The upper turret's slides, motors and cables travel with their saddle at 30 m/min, in coolant and flying chips. We need the wrap-round part of their hood: front, roof and back slope. Two flat end plates, 640 mm apart inside, close it.

Take the spindle line as datum, with u up the 45° slope and w square off it. Inside, a tool motor comes forward to u 195, or 193 at overtravel. The power cable of the turret's indexing motor is drawn further forward still, to u 179, or 177 at overtravel. Another motor, moving under the roof, reaches w 257. Outside, the sub spindle's hood passes with its side at u 168. On top of that hood, the trough of its drag chain reaches u 182.5 at w 168 to 171, and the chain above it u 179.5. Below, the front meets a skirt on the saddle, with its outer face at u 187 and its top edge at w −213. At the back the saddle's way cover stands at u 975, w 150.

A slat cover's frame is fixed inside the front, 30 mm from the left end, between w −203 and 224. Its screws also hold a 2 mm edge strip on the outside. Forty a year.

As the brief places its neighbours, the front has only 10.5 mm to live in, between the chain's trough and the tool motor at overtravel. A single 2 mm sheet with its outer face at u 185 leaves 2.5 mm outside and 6 mm inside. A framed panel would not fit.

As drawn, the front does not run clear, and two neighbours must give way before it is made. The edge strip would pass the trough with only 0.5 mm, and its top screw head would pass the chain with under 1 mm. The chain's designer is asked to move the chain, its trough and its fixed end 5 mm down the slope. That leaves 5.5 mm at the strip, over 5 mm at the screw head and 7.5 mm at the bare front. More would crowd the other side, where the chain's fixed end stands 13 mm from the unloader's cover and keeps nearly 9 mm.

The indexing motor's power cable would run 8 mm into the front at full stroke and 10 mm at overtravel. Led back alone, it would foul the same motor's encoder cable. The turret's designer is asked to bring both out through low elbow plugs and lay them side by side, no more than 26 mm off the motor's side, which comes to u 218 at overtravel: that leaves 5 mm.

The roof's underside is at w 260, 3 mm over the taller motor. Toward the back the roof steps up 8 mm into a band 42 mm wide, then slopes down to end about 9 mm from the way cover. Left open, that slot would face up along all 640 mm, and chips, and coolant running down the way cover, would get in to the motors. So a push-on edge seal of NBR, which stands oily coolant, goes on the slope's edge before the hood is fitted. Its bulb stands 12 mm off the edge. Along the slope the cover is 10 mm away, so the bulb is squeezed by 2 mm. Hood and cover ride on the same saddle, so it doesn't rub. The end plates' back edges stand as far off the cover, and their designer is asked to close those gaps too. The model doesn't yet have the edge seal, the moved chain or the new cable exits.

Front, roof and slope are one folded piece, so no seam faces the coolant, and the folds stiffen it. The front's lower edge laps 17 mm over the outside of the skirt, so coolant runs off past the joint. Five M5 screws hold it there, and a row of four more takes the slat cover's frame.

It is 304 stainless, because chips would strip paint. Laser cutting and folding need no press tool for 40 a year.

The part in build123d (millimetres):

```python
"""Upper hood."""

from typing import NamedTuple
from build123d import *

SHEET = 2
PLATE = 3
LONG_PANEL, LONG_BEND = 2650, 6  # longer bends are made on a wide die, with this inside radius
UPPER_HOOD_X, UPPER_HOOD = (208, 852), [(185, -230), (185, 262), (768, 262), (780, 270), (822, 270), (966, 150)]  # the roof ends in a raised band, and falls behind it to 9 short of the cover, where a push-on edge seal closes the slot
SLATS_X = (210, 234)
SLATS_W = (-206, 160)
EDGE_STRIP_W = (SLATS_W[0] - 5, 232)
ORIGIN = Location()
PX = (1, 0, 0)
PY = (0, 1, 0)
NY = (0, -1, 0)
PZ = (0, 0, 1)
CUT = Mode.SUBTRACT


def frame(origin, z, x=None):
    return Plane(origin, x_dir=x or (PY if abs(z[0]) > 0.99 else Vector(PX) - Vector(z) * z[0]), z_dir=z).location


def grown(span, by):
    return span[0] - by, span[1] + by


def spread(first, last, count):
    return [first + (last - first) * k / (count - 1) for k in range(count)]


PITCH = {4: 0.7, 5: 0.8, 6: 1, 8: 1.25, 10: 1.5, 12: 1.75, 16: 2}
CLEARANCE = {4: 4.5, 5: 5.5, 6: 6.6, 8: 9, 10: 11, 12: 13.5, 16: 17.5}
LONG_PATTERN, WIDE_CLEARANCE = 800, {5: 6.8, 6: 7.8, 10: 12.5, 12: 14.5}  # holes far apart in a panel take up the scatter of the frame behind it
COUNTERBORE = {4: 8, 5: 10, 6: 11, 8: 15, 10: 18, 12: 20, 16: 26}


class Screws(NamedTuple):
    """A pattern of screws: each place is under a head, with z out of the work; grip is what they pass before their thread."""
    d: int
    length: int
    grip: float
    places: list
    sunk: float = 0
    head: str = "Cap"

    def at(self, *frames):
        return self._replace(places=[f * p for f in frames for p in self.places])

    @property
    def clearance(self):
        long = self.grip <= 2 * PLATE and max((place.position - self.places[0].position).length for place in self.places) > LONG_PATTERN
        return (WIDE_CLEARANCE if long else CLEARANCE)[self.d]

    @property
    def name(self):
        return f"{self.head} screw M{self.d}x{self.length}"


def grid(xs, ys, zs, way=PZ):
    return [frame((x, y, z), way) for x in xs for y in ys for z in zs]


def panel_screws(places, d=5, length=10, grip=SHEET):
    return Screws(d, length, grip, places, head="Button")


UPPER_HOOD_SCREWS = panel_screws(grid(spread(250, 810, 5), [UPPER_HOOD[0][0]], [-220], NY))
SLAT_FRAME_SCREWS = panel_screws(grid([SLATS_X[1] + 6], [UPPER_HOOD[0][0] - SHEET], spread(*grown(EDGE_STRIP_W, -8), 4), NY), 5, 10, 2 * SHEET)


def section_plane(axis, span):
    """The plane at the start of a span. Its coordinates are (y, z) across X, (x, z) across Y and (x, y) across Z."""
    return {"X": Plane.YZ.offset(min(span)), "Y": Plane.XZ.offset(-max(span)), "Z": Plane.XY.offset(min(span))}[axis]


def pull(sketch, axis, span, mode=Mode.ADD, at=ORIGIN):
    """Extrudes a sketch over a span of an axis."""
    plane = Plane(at * section_plane(axis, span).location)
    extrude(plane * sketch, abs(span[1] - span[0]), dir=plane.z_dir, mode=mode)


def outline(corners, radius=0):
    """A polygon with rounded corners; a corner's third value is its own radius."""
    with BuildSketch() as section:
        Polygon(*[c[:2] for c in corners], align=None)
        radii = [c[2] if len(c) > 2 else radius for c in corners]
        for r in sorted(set(radii) - {0}):
            fillet([section.vertices().sort_by_distance((*c[:2], 0))[0] for c, own in zip(corners, radii) if own == r], r)
    return section.sketch


def prism(corners, axis, span, mode=Mode.ADD, radius=0, at=ORIGIN):
    pull(outline(corners, radius), axis, span, mode, at)


def turned(profile, mode=Mode.ADD, at=ORIGIN):
    """Revolves (diameter, z) corners about z."""
    with BuildPart(mode=Mode.PRIVATE) as body:
        revolve(Plane.XZ * outline([(d / 2, *rest) for d, *rest in profile]), Axis.Z)
    add([place * body.part for place in (at if isinstance(at, (list, tuple)) else [at])], mode=mode)


def stepped(start, *steps, mode=Mode.ADD, at=ORIGIN):
    """A shaft or bore from z = start, in steps of (diameter, z at its end)."""
    profile = [(0, start)]
    for d, z in steps:
        profile += [(d, profile[-1][1]), (d, z)]
    turned([*profile, (0, profile[-1][1])], mode, at)


def inset(line, by):
    """The parallel of an open line, to its right."""
    normals = [Vector(b[1] - a[1], a[0] - b[0]).normalized() for a, b in zip(line, line[1:])]
    shifts = [(m + n) * (by / (1 + m.dot(n))) for m, n in zip([normals[0], *normals], [*normals, normals[-1]])]
    return [(p[0] + s.X, p[1] + s.Y) for p, s in zip(line, shifts)]


def bent(line, by, radius):
    """That parallel with its corner radii, where those of the line are radius[0] at left turns and radius[1] at right turns."""
    left = [(b[0] - a[0]) * (c[1] - b[1]) > (b[1] - a[1]) * (c[0] - b[0]) for a, b, c in zip(line, line[1:], line[2:])]
    return [(*p, r) for p, r in zip(inset(line, by), [0, *[radius[0] + by if turn else radius[1] - by for turn in left], 0])]


def folded(line, axis, span, thick=SHEET, radius=0):
    """Sheet folded along a line, lying to its right, with an inside radius of one thickness unless the bends are long or a radius is given."""
    inside = radius or (LONG_BEND if span[1] - span[0] > LONG_PANEL else thick)
    prism([*bent(line, 0, (inside, inside + thick)), *reversed(bent(line, thick, (inside, inside + thick)))], axis, span)


def drill(*patterns, mode=CUT):
    """Clearance holes, counterbored where the heads are sunk."""
    for s in patterns:
        stepped(-s.grip, (s.clearance, 0), *([(COUNTERBORE[s.d], s.sunk)] if s.sunk else []), mode=mode, at=s.places)


def tap(*patterns, mode=CUT):
    """Tapped holes: the thread runs two pitches past the screw, and the drill two more."""
    for s in patterns:
        core, end = s.d - PITCH[s.d], -s.length - 2 * PITCH[s.d]
        floor = end - 2 * PITCH[s.d]
        turned([(0, 1 - s.grip), (s.d, 1 - s.grip), (s.d, end), (core, end), (core, floor), (0, floor - 0.3 * core)], mode, s.places)


def sheet(line, axis, span, *drilled, thick=SHEET, tapped=()):
    with BuildPart() as piece:
        folded(line, axis, span, thick)
        drill(*drilled)
        tap(*tapped)
    return piece.part


result = sheet(UPPER_HOOD, 'X', grown(UPPER_HOOD_X, -SHEET), UPPER_HOOD_SCREWS, SLAT_FRAME_SCREWS)
```
